This link joins a crawler's hitch to the X-ray generator that runs ahead of it. It must let the generator pitch over sags and yaw in side bends.

Put the datum on the pitch axis. There a 12 mm cross pin passes through a fork with a 16 mm gap, whose tips reach 12 mm ahead of the pin. The generator brings a clevis with a 12.8 mm vertical gap and an upright 8 mm lock pin. Its jaws are 15 mm wide and reach 8 mm back from that pin toward you. The clevis's throat is 12 mm ahead of the pin.

Bought PTFE-lined bushes go on both pins: 14 mm outside and 15 long for pitch, 10 outside and 12 long for yaw. An impact gives 800 N along the link, and the generator rests about 140 N on it. Wet grit. Sixty a year.

Two crossed holes in one short bar give both motions. I mill it from 304, since it lives in wet grit and sixty a year need no tooling.

The yaw hole is 24 mm ahead of the pitch axis. When the clevis swings, its jaw corners sweep a radius of 11 mm. That passes the fork's tips, 12 mm ahead of the pitch pin, with 1 mm to spare. The nose ends 8 mm past the yaw hole and is 14 mm wide, so its corners sweep 10.6 mm, inside the 12 mm throat.

The bar is 12 mm thick, to suit the clevis gap and the yaw bush. At the pitch axis it swells to a 22 mm round, which leaves 4 mm around the bush. The 14 mm width lets that bush stand 0.5 mm proud each side, so it rubs on the fork and the steel doesn't.

Beside the yaw hole 48 mm² remains: 800 N gives 17 MPa.

The part in FreeCAD (millimetres):

```python
"""Knuckle."""

import math

import FreeCAD as App
import Part
from FreeCAD import Vector

BUSH = (14, 15)
KNUCKLE, KNUCKLE_R, KNUCKLE_EYE, EYE_BUSH = (32, 14, 12), 11, 24, 10
NECK_FILLET, END_FILLET = 5, 1


def knuckle_side():
    y = -KNUCKLE[1] / 2
    length, half = KNUCKLE[0], KNUCKLE[2] / 2

    # Neck fillet, tangent to the round end and to the flat
    cz = half + NECK_FILLET
    cx = math.sqrt((KNUCKLE_R + NECK_FILLET) ** 2 - cz**2)
    ratio = KNUCKLE_R / (KNUCKLE_R + NECK_FILLET)
    tx, tz = cx * ratio, cz * ratio
    angle = (math.atan2(-cz, -cx) - math.pi / 2) / 2
    mx = cx + NECK_FILLET * math.cos(angle)
    mz = cz + NECK_FILLET * math.sin(angle)

    # End corner fillet
    ex, ez = length - END_FILLET, half - END_FILLET
    d = END_FILLET * math.sqrt(0.5)

    def p(x, z):
        return Vector(x, y, z)

    edges = [
        Part.Arc(p(tx, -tz), p(-KNUCKLE_R, 0), p(tx, tz)),
        Part.Arc(p(tx, tz), p(mx, mz), p(cx, half)),
        Part.LineSegment(p(cx, half), p(ex, half)),
        Part.Arc(p(ex, half), p(ex + d, ez + d), p(length, ez)),
        Part.LineSegment(p(length, ez), p(length, -ez)),
        Part.Arc(p(length, -ez), p(ex + d, -ez - d), p(ex, -half)),
        Part.LineSegment(p(ex, -half), p(cx, -half)),
        Part.Arc(p(cx, -half), p(mx, -mz), p(tx, -tz)),
    ]
    return Part.Face(Part.Wire([e.toShape() for e in edges]))


knuckle = knuckle_side().extrude(Vector(0, KNUCKLE[1], 0))
bush_hole = Part.makeCylinder(
    BUSH[0] / 2, KNUCKLE[1] + 2, Vector(0, -KNUCKLE[1] / 2 - 1, 0), Vector(0, 1, 0)
)
eye_hole = Part.makeCylinder(
    EYE_BUSH / 2, KNUCKLE[2] + 2, Vector(KNUCKLE_EYE, 0, -KNUCKLE[2] / 2 - 1)
)
knuckle = knuckle.cut(bush_hole).cut(eye_hole)

result = knuckle
Part.show(result)
```
